The link arm of our welding robot has a round pocket at the shoulder, Ø292, where screws, oil plugs and a cable clamp sit. Design the lid for it.

Take the pocket's centre and its flat floor as datum. The lid must continue the arm's outer surface. Its crown is 126 mm above the floor at the centre, 142 at 150 mm up the arm and 114 at 72 mm below the centre, and it falls about 9 mm towards 145 mm on either side. A conduit comes in from below, so the pocket stays open further than 72 mm below the centre. The clamp, 86 mm up the arm, is 113 mm high.

The floor has two M6 threads, 72 mm to each side and 40 mm up. The lid carries no load, but it meets spatter and oil mist, and comes off for every oil check. Yearly need: 1,500.

A thin, doubly curved skin at 1,500 a year suits injection moulding. ABS in the arm's colour needs no paint, and a lid without load needs no more strength. But plain ABS burns on once spatter has lit it, and a film of oil feeds the flame. So the lid is moulded in a flame-retardant ABS, UL 94 V-0 at 3 mm, which goes out by itself within seconds. The oil on it can still burn, so the lid is wiped clean at every oil check. Spatter will still pit its surface.

The skin is 3 mm thick and follows the arm's surface. Its outline is a Ø290 disc, which leaves a 1 mm gap in the pocket, cut straight 72 mm below the centre for the conduit. Over the clamp it keeps nearly 20 mm of air.

The threads lie far below the skin, so two hollow towers reach down to them. Each is Ø20 at its foot and widens outward, with about 1° of draft inside and out, so that the mould opens along one line without slides: the pin in the bore draws outward, the core round the tower inward. The walls stay near 3 mm, like the skin, which limits sink marks. A 3 mm floor with a 6.6 mm hole takes the screw, which is reached from outside down the tower. The towers' roots are rounded by 1.5 mm.

The model, in FreeCAD:

```python
"""Shoulder cover.

The pocket's centre is on x = z = 0 and its floor on y = -208. The lid's outside looks to -y, and z runs up the arm.
It is moulded in flame-retardant ABS, UL 94 V-0 at 3 mm, in the arm's colour.
"""

import math
import FreeCAD as App
import Part
from FreeCAD import Vector

DRAFT = 2
CLEAR = {3: 3.4, 4: 4.5, 5: 5.5, 6: 6.6, 8: 9, 10: 11, 12: 13.5, 16: 17.5, 20: 22, 24: 25}
LINK_PARTING = -205
LINK = [  # z, x from, x to, y from, y to, fullness inside and outside, parting
    (-95, -172, 172, -318, -172, (5, 4.5), LINK_PARTING),
    (0, -198, 200, -334, -160, (5, 4.5), LINK_PARTING),
    (150, -188, 194, -350, -142, (5, 4), LINK_PARTING),
    (300, -158, 164, -366, -156, (5, 3.6), LINK_PARTING),
    (500, -134, 138, -374, -170, (5, 3.4), LINK_PARTING),
    (750, -124, 126, -372, -174, (5, 3.4), LINK_PARTING),
    (930, -134, 134, -358, -168, (5, 3.4), LINK_PARTING),
    (1050, -155, 155, -338, -162, (5, 3.2), LINK_PARTING),
    (1150, -168, 168, -312, -160, (5, 3), LINK_PARTING),
    (1220, -153, 153, -286, -160, (5, 3), LINK_PARTING),
    (1275, -112, 112, -258, -162, (5, 3), LINK_PARTING),
    (1305, -65, 65, -237, -166, (5, 3), LINK_PARTING),
    (1318, -18, 18, -220, -178, (5, 3), LINK_PARTING),
]
LINK_FLOOR_2 = -208
POCKET_2 = 292
COVER_T, COVER_GAP, COVER_HEM = 3, 1, -72
TOWERS_2 = [(-72, 40), (72, 40)]


def cone(centre, d_a, d_b, a, b):
    """A cone or cylinder towards -y, from level a down to level b."""
    if d_a == d_b:
        shape = Part.makeCylinder(d_a / 2, a - b)
    else:
        shape = Part.makeCone(d_a / 2, d_b / 2, a - b)
    turn = App.Rotation(Vector(1, 0, 0), 90) * App.Rotation(Vector(0, 0, 1), 37)
    shape.Placement = App.Placement(Vector(centre[0], a, centre[1]), turn)
    return shape


def spline(points, ways):
    """A cubic spline through the points at parameters 0, 1, 2..., with the given derivatives at its ends."""
    last = len(points) - 1
    a, b = [ways[0]], [0.0]
    for i in range(1, last):
        b.append(1 / (4 - b[-1]))
        a.append(((points[i + 1] - points[i - 1]) * 3 - a[-1]) * b[-1])
    slopes = [ways[1]]
    for i in range(last - 1, -1, -1):
        slopes = [a[i] - slopes[0] * b[i], *slopes]

    poles = [points[0], points[0] + ways[0] * (1 / 3)]
    for i in range(1, last):
        poles.append(points[i] * 2 - points[i + 1] + (slopes[i] * 2 + slopes[i + 1]) * (1 / 3))
    poles += [points[-1] - ways[1] * (1 / 3), points[-1]]

    curve = Part.BSplineCurve()
    curve.buildFromPolesMultsKnots(poles, [4] + [1] * (last - 1) + [4], [float(k) for k in range(last + 1)], False, 3)
    return curve.toShape()


def cross_section(z, x0, x1, y0, y1, n, mid, slope):
    """The outline at z: x0 to x1 wide at y = mid, y0 to y1 high; n is its fullness. Both halves lean in by the draft."""
    x, half, edges = (x0 + x1) / 2, (x1 - x0) / 2, []
    for high, power in zip((y1 - mid, y0 - mid), n):
        lean = min(slope * abs(high), 0.6 * half)
        turns = [k * math.pi / 400 for k in range(401)]
        rise = [abs(math.sin(t)) ** (2 / power) if 0 < k < 400 else 0 for k, t in enumerate(turns)]
        fine = [Vector(x + (half - lean * r) * math.copysign(abs(math.cos(t)) ** (2 / power), math.cos(t)), mid + high * r, z) for t, r in zip(turns, rise)]
        run = [0]
        for a, b in zip(fine, fine[1:]):
            run.append(run[-1] + (b - a).Length)
        points, i = [fine[0]], 0
        for k in range(1, 12):
            s = run[-1] * k / 12
            while run[i + 1] <= s:
                i += 1
            points.append(fine[i] + (fine[i + 1] - fine[i]) * ((s - run[i]) / (run[i + 1] - run[i])))
        points.append(fine[-1])
        size = run[-1] / 12 / math.hypot(lean, high)
        ways = [Vector(-lean, way * high, 0) * size for way in (1, -1)]
        edges.append(spline(points, ways))
    return Part.Wire(edges)


def even(rows, count=24):
    """Rows at even steps, on curves that pass through the given ones and never overshoot them."""
    flat = [(*r[:5], *r[5], r[6]) for r in rows]
    steps = [math.hypot(b[0] - a[0], max(abs(v - u) for u, v in zip(a[1:5], b[1:5]))) for a, b in zip(flat, flat[1:])]
    rates = [[(v - u) / h for u, v in zip(a, b)] for a, b, h in zip(flat, flat[1:], steps)]
    slopes = [rates[0], *([2 * p * q / (p + q) if p * q > 0 else 0 for p, q in zip(a, b)] for a, b in zip(rates, rates[1:])), rates[-1]]
    out = []
    for i in range(count):
        s, k = i * sum(steps) / (count - 1), 0
        while k < len(steps) - 1 and s > steps[k]:
            s, k = s - steps[k], k + 1
        t, h = s / steps[k], steps[k]
        r = [(1 + 2 * t) * (1 - t) ** 2 * a + t * (1 - t) ** 2 * h * p + t * t * (3 - 2 * t) * b + t * t * (t - 1) * h * q for a, b, p, q in zip(flat[k], flat[k + 1], slopes[k], slopes[k + 1])]
        out.append((*r[:5], (r[5], r[6]), r[7]))
    return out


def slant(rows, k, i):
    """How much longer a flank is than the way along the body."""
    a, b = rows[max(k - 1, 0)], rows[min(k + 1, len(rows) - 1)]
    return min(math.hypot(1, (b[i] - a[i]) / (b[0] - a[0])), 4)


def less_wall(rows, wall):
    return [(r[0], *(r[i] + wall * slant(rows, k, i) * (1 if i % 2 else -1) for i in range(1, 5)), *r[5:]) for k, r in enumerate(rows)]


def flowing(rows, wall=0):
    """A smooth solid along z through the rows, or a wall under them."""
    rows, slope = even(less_wall(rows, wall)), math.tan(math.radians(DRAFT))
    sections = [cross_section(*r, slope * max(slant(rows, k, 1), slant(rows, k, 2))) for k, r in enumerate(rows)]
    return Part.makeLoft(sections, True, False, False, 8)


def link_shape(wall=0):
    return flowing(LINK if not wall else LINK[:-1], wall)


def cover_outline(pocket, level):
    """The pocket's disc less the gap, cut straight at the hem."""
    r = pocket / 2 - COVER_GAP
    half = math.sqrt(r ** 2 - COVER_HEM ** 2)
    left, right = Vector(-half, level, COVER_HEM), Vector(half, level, COVER_HEM)
    arc = Part.Arc(left, Vector(0, level, r), right).toShape()
    return Part.Face(Part.Wire([arc, Part.LineSegment(right, left).toShape()]))


def tower(point, floor):
    return cone(point, 20, 25, floor, floor - 150)


def tower_pin(point, floor):
    return cone(point, 14, 19, floor - COVER_T, floor - 160).fuse(cone(point, CLEAR[6], CLEAR[6], floor, floor - 2 * COVER_T))


towers = TOWERS_2
floor = LINK_FLOOR_2

cover = cover_outline(POCKET_2, -400).extrude(Vector(0, floor - 10 + 400, 0))
cover = cover.cut(link_shape(COVER_T))
cover = cover.fuse([tower(p, floor) for p in towers]).removeSplitter()
cover = cover.common(link_shape())

roots = [
    e for e in cover.Edges for x, z in towers
    if e.CenterOfMass.y < -300 and math.hypot(e.CenterOfMass.x - x, e.CenterOfMass.z - z) < 14
]
cover = cover.makeFillet(COVER_T / 2, roots)  # the towers' roots
cover = cover.cut([tower_pin(p, floor) for p in towers])

result = cover
Part.show(result)
```
